Liquid poured from a small glass laboratory bottle clings to the rim and runs into the screw thread. A ring on the rim has to break the stream and lead the last drop back to the mouth.

Heights are from the rim's flat top, which spans 20 to 24 mm diameter.
- Glass bead: 26 ± 0.3 mm across. Its side tapers in by 0.5 mm over the top 1.9 mm. From 2.4 mm down it slopes in, 35 degrees from the axis, to a 24.8 mm groove.
- From the groove the glass widens to 32 mm at 5.5 mm down.
- A screw cap passes over: thread crests 29.45 mm at least, roof as low as 1 mm above the rim, a sealing lip inside 21 mm diameter.
- Pushed on by hand, stays on in steam at 121 °C, comes off with a fingernail.
- Meets samples, ethanol and dilute bleach.
- Yearly need: 20,000.

PP suits a drip edge: water wets it poorly, and it bears steam and bleach. It is injection moulded, and springy enough to snap over glass.

The edge flares to 28.5 mm, which clears the cap's thread by 0.47 mm a side. It stands 0.7 mm above the rim, under the lowest roof. From there the top falls inward to a flange that lies flat on the glass, so drops run back.

The skirt's 26.5 mm bore clears even the largest bead by 0.1 mm a side. Five lugs do the holding, so the 0.5 mm skirt bends between them rather than stretching all round. As moulded they reach 0.4 mm under the bead, and their 35 degree catch keeps them sprung out 0.2 mm, pulling the flange down. Steam widens the ring by about 1.5e-4 × 100 × 13.25 = 0.2 mm a side, so they just relax. On the smallest bead only 0.05 mm of hook is then left, which needs testing.

The model, in build123d:

```python
"""Pouring ring, drawn upright from its foot, which sits 3.3 mm below the rim's flat top.

HEIGHT (to the top of the closed cap), RIM_Z, CATCH_Z and RING_Z are measured from the bottle's base.
"""

from math import radians, tan
from build123d import *

HEIGHT = 91
RIM_D = 26
RIM_H = 2.4
CATCH_ANGLE = 35  # under the bead, from the axis: it draws the ring down, and lets it be prised off
RING_H, RING_WALL, RING_PLAY = 4, 0.5, 0.25  # the skirt stands clear of the bead
FLANGE_D, FLANGE_R, RING_LAND = 23, 0.4, 0.4  # lies flat on the glass rim, and drains onto it
DRIP_D, DRIP_RISE, DRIP_FLARE = 28.5, 0.7, 0.8  # passes inside the crests of the cap's thread
LUGS, LUG_ARC = 5, 12  # the snap bead is broken, so that the skirt bends between lugs and need not stretch
LUG_REACH, LUG_PRELOAD = 0.4, 0.2  # under the bead; the catch holds them sprung out, by as much as steam widens the ring
LUG_LEAD, LUG_LEAD_H = 0.25, 0.4
DRAFT = 0.6
ROOF = 3
HEADROOM = 1.5  # over the rim: on the widest mouth the roof still clears the pouring ring
RIM_Z = HEIGHT - ROOF - HEADROOM
FLANGE_Z = RING_H - DRIP_RISE
RING_Z = RIM_Z - FLANGE_Z
DRAFT_SLOPE = tan(radians(DRAFT))
CATCH_SLOPE = tan(radians(CATCH_ANGLE))
CATCH_Z = RIM_Z - RIM_H
RING_BORE_R = RIM_D / 2 + RING_PLAY
RING_OUTSIDE = [
    (RING_BORE_R + RING_WALL, 0),
    (RING_BORE_R + RING_WALL + DRAFT_SLOPE * FLANGE_Z, RING_H - RING_LAND - DRIP_FLARE, DRIP_FLARE),
    (DRIP_D / 2, RING_H - RING_LAND),
]
RING_INSIDE = [
    (DRIP_D / 2, RING_H),
    (FLANGE_D / 2, FLANGE_Z + RING_LAND),
    (FLANGE_D / 2, FLANGE_Z),
    (RING_BORE_R - DRAFT_SLOPE * FLANGE_Z, FLANGE_Z, FLANGE_R),
    (RING_BORE_R, 0),
]
LUG_R = RIM_D / 2 - LUG_REACH
LUG_Z = CATCH_Z - (LUG_REACH - LUG_PRELOAD) / CATCH_SLOPE - RING_Z
LUG = [
    (RING_BORE_R, 0),
    (RING_BORE_R, LUG_Z + (RING_BORE_R - LUG_R) / CATCH_SLOPE),
    (LUG_R, LUG_Z),
    (LUG_R, LUG_LEAD_H),
    (LUG_R + LUG_LEAD, 0),
]


def half_section(corners):
    """A closed outline on the XZ plane, rounded at the corners that give a radius."""
    with BuildSketch() as section:
        Polygon(*[corner[:2] for corner in corners], align=None)
        for r, z, radius in (corner for corner in corners if len(corner) == 3):
            fillet(section.vertices().sort_by_distance((r, z))[0], radius)
    return Plane.XZ * section.sketch


with BuildPart() as ring:
    revolve(half_section(RING_OUTSIDE + RING_INSIDE), Axis.Z)
    # Snap lugs
    lug = revolve(half_section(LUG), Axis.Z, LUG_ARC, mode=Mode.PRIVATE)
    with PolarLocations(0, LUGS, start_angle=-LUG_ARC / 2):
        add(lug)

result = ring.part
```
